An oil vessel needs three threaded connections: for the oil hose, the drain and the safety valve. All three fittings have G1/2 male threads 13 mm long.

The vessel is a P355 steel tube, 219 mm outside diameter with a 5 mm wall; the drain sits in the middle of its dished bottom. Taking the outside of the wall as datum, each fitting's face must lie 21 mm out. The holes in the wall are 25.5 mm in diameter.

The vessel works at 16 bar with oil at about 95 °C, and is tested at 24 bar. Fittings are tightened with a spanner and changed now and then, so the connection must be permanent and must not turn. With three in each machine and 600 machines, we need 1,800 a year.

A 5 mm wall holds too few turns of a G1/2 thread, so the thread needs a body of its own. It is permanent and under pressure, so I weld it in and choose P355, the vessel's own steel.

The piece is round throughout and suits a bar lathe at 1,800 a year. The body is 29 mm in diameter and 21 mm long, with 4 mm of wall outside the thread. A 25 mm spigot, 5 mm long, enters the 25.5 mm hole and ends level with the inside of the wall. It centres the socket for welding, and the 2 mm shoulder sets its height.

The thread is 17 mm deep, so the 13 mm fittings never bottom. The 19.1 mm tapping bore runs right through, which leaves the oil a free way and needs no second drill. Outer edges are broken by 0.5 mm.

The part in FreeCAD (millimetres):

```python
"""Small socket."""

import FreeCAD as App
import Part
from FreeCAD import Vector

Z = Vector(0, 0, 1)
ORIGIN = Vector(0, 0, 0)
G18, G14, G12, G34 = 9.73, 13.16, 20.96, 26.44  # ISO 228 pipe threads; those without a bonded seal are made up with thread sealant
UNF34 = 19.05
TAP_DRILL = {G18: 8.8, G14: 11.8, G12: 19.1, G34: 24.6, UNF34: 17.5, 5: 4.2, 6: 5, 8: 6.8, 10: 8.5, 12: 10.2, 30: 28.5, 36: 34.5}
TANK_WALL = 5
SOCKET = {G14: (22, 18), G12: (29, 25), G34: (38, 32)}  # weld sockets: outside, spigot
SHORT_SOCKET_L = 21
PORT_THREAD = 17


def turned(points):
    """A profile of (radius, height) revolved about Z."""
    corners = [Vector(radius, 0, height) for radius, height in points]
    profile = Part.Face(Part.makePolygon(corners + corners[:1]))
    return profile.revolve(ORIGIN, Z, 360)


def socket_profile(thread, length):
    outside, spigot = (d / 2 for d in SOCKET[thread])
    return [(spigot - 0.5, -TANK_WALL), (spigot, 0.5 - TANK_WALL), (spigot, 0), (outside, 0), (outside, length - 0.5), (outside - 0.5, length)]


thread = G12
length = SHORT_SOCKET_L

r = TAP_DRILL[thread] / 2
part = turned([(r, -TANK_WALL), *socket_profile(thread, length), (r, length)])
part = part.cut(Part.makeCylinder(thread / 2, PORT_THREAD, Vector(0, 0, length - PORT_THREAD)))

result = part
Part.show(result)
```
